Design the link between a pump's aluminium rotor and its hardened 420 steel shaft. It must keep the rotor centred at 69,000 rpm, from 5 to 120 °C, without working loose.

Heights count up from the top face of the upper bearing's inner ring, which is 13 mm outside and is clamped by this part. The shaft's seat is 9.51 mm across and 8.5 mm high. The rotor brings a spigot 18.015 mm across and 5 mm long, with a 7.5 mm hole through it. The spigot's end face must sit at 9 mm, within 0.01 mm, because that height sets blade gaps of 0.75 mm. A nut on the shaft's end pulls the rotor down.

Fixed parts surround the link: an eye of 16 mm up to 2 mm, an eye of 19 mm from there to 5.5 mm, then screw heads that leave 29 mm up to 9 mm. The rotor's own hollow is 45 mm wide. Yearly need: 600.

Aluminium grows more than steel, so a rotor bored to fit over steel would loosen when hot. Here the steel goes outside: the spigot stands in a cup of 18 mm bore, 0.015 mm tight. Over 100 K it gains 18 × 0.000013 × 100 = 0.023 mm on the cup, so heat tightens it.

If the cup took all of that as stretch, its stress would be (0.015 + 0.023) / 18 × 200,000 = 420 MPa. So the hub is turned from 420 stainless, hardened to 40 HRC and ground. It expands like the shaft, on which its 9.5 mm bore is 0.01 mm tight.

The outside rises in three steps. A 12.5 mm end presses on the inner ring. An 18 mm waist passes the 19 mm eye with 0.5 mm to spare. The 22 mm cup starts at 6.5 mm, 1 mm above that eye, and has a 2 mm wall.

The cup is 4.5 mm deep, so the 5 mm spigot reaches its floor first. That floor, 9 mm from the lower face, sets the rotor's height.

CAD program (CadQuery, mm):

```python
"""Rotor hub."""

import cadquery as cq

EDGE = 0.5  # the waist starts this far above HOUSING_TOP
UPPER_W = 5
UPPER_Z = 90
HOLDER_LIP = 2
PAD_T = 1
RETAINER_T = 2.5
SHAFT_D = 12.5
SEAT_D = 9.5
HUB_WAIST = 18
CUP_D = 22
CUP_BORE = 18
CUP_Z = 104
CUP_DEEP = 4.5
HUB_Z = UPPER_Z + UPPER_W
UPPER_HOLDER_TOP = HUB_Z + HOLDER_LIP
HOUSING_TOP = UPPER_HOLDER_TOP + PAD_T

WAIST_Z, FLARE_Z = HOUSING_TOP + EDGE, HOUSING_TOP + RETAINER_T + 1

body = (
    cq.Workplane("XY")
    .circle(SHAFT_D / 2)
    .extrude(WAIST_Z - HUB_Z)
    .faces(">Z")
    .workplane()
    .circle(HUB_WAIST / 2)
    .extrude(FLARE_Z - WAIST_Z)
    .faces(">Z")
    .workplane()
    .circle(CUP_D / 2)
    .extrude(CUP_Z + CUP_DEEP - FLARE_Z)
    .faces(">Z")
    .workplane()
    .cboreHole(SEAT_D, CUP_BORE, CUP_DEEP)
    .faces(">Z")
    .edges()
    .chamfer(0.3)
)

result = body
```
